Twelve LEDs sit in a circle round the lens of a sewer camera, and we need the clear pane in front of them, 200 a year. The metal front has a 50.2 mm seat for it, with a round wall of 34.2 mm diameter in the middle that shields the lens from the lamps. Light leaves through four curved slots between radii of 18 and 22.5 mm. One O-ring of 1.5 mm cord seals on the pane's front near the rim, outside a radius of 23.1; a second, of 1 mm cord, has to seal against the middle wall. Between its back support and the front there is 3.15 mm. It sees gas at 0.83 bar from behind, water at 0.3 bar from in front, and knocks from grit.

A ring is all that the space allows, and it must not crack when something hits the front. I turn it from polycarbonate and polish it; at this number a mould for an optical part isn't worth having.

The ring is 50 mm outside with a 34.3 bore, so it drops into the seat and over the wall with 0.05 to 0.1 mm of play all round. At 3 mm thick it stays 0.15 clear of the metal in front, and only the O-rings press on its front.

The inner O-ring needs a place that doesn't shade the lamps. I cut a rebate into the front inner edge, 1.45 deep and out to a radius of 17.88, just inside the slots' 18. A small cone at its mouth leads the O-ring in. Between there and the outer O-ring at 23.1 the pane is flat and clear, over all but 0.1 mm of the slots' width.

The part in FreeCAD (millimetres):

```python
"""Lamp window. A clear ring behind the four slots; its rebate takes the O-ring on the bezel's wall."""

import math

import FreeCAD as App
import Part
from FreeCAD import Vector

GROOVES = {1: (1.6, 0.78), 1.5: (2, 1.15), 2: (2.7, 1.5)}  # O-ring cord: groove width, depth
SEAL_SLOPE = 30  # of a lead-in that an O-ring passes
GLASS_GAP = 0.15
LIGHT_WALL_D = 34.2
LAMP_WINDOW = (34.3, 50, 3)


def chamfered(corners):
    """A closed outline of (r, z); a third number chamfers that corner."""
    points = []
    for before, corner, after in zip(corners[-1:] + corners[:-1], corners, corners[1:] + corners[:1]):
        for other in (before, after) if len(corner) > 2 else ():
            share = corner[2] / math.dist(corner[:2], other[:2])
            points.append(tuple(a + (b - a) * share for a, b in zip(corner[:2], other[:2])))
        points += [corner] if len(corner) == 2 else []
    return points


def half_section(corners):
    """The face that is revolved about z."""
    points = [Vector(r, 0, z) for r, z in chamfered(corners)]
    return Part.Face(Part.makePolygon(points + points[:1]))


def run_of(rise, slope=SEAL_SLOPE):
    """Length of a cone."""
    return rise / math.tan(math.radians(slope))


LAMP_REBATE = GROOVES[1][0] - GLASS_GAP


def lamp_window_profile():
    bore, d, thick = LAMP_WINDOW
    rebate = LIGHT_WALL_D / 2 + GROOVES[1][1]
    return [(bore / 2, 0), (d / 2, 0, 0.2), (d / 2, thick, 0.2), (rebate + 0.2, thick), (rebate, thick - run_of(0.2)), (rebate, thick - LAMP_REBATE), (bore / 2, thick - LAMP_REBATE)]


window = half_section(lamp_window_profile()).revolve(Vector(0, 0, 0), Vector(0, 0, 1), 360)

result = window
Part.show(result)
```
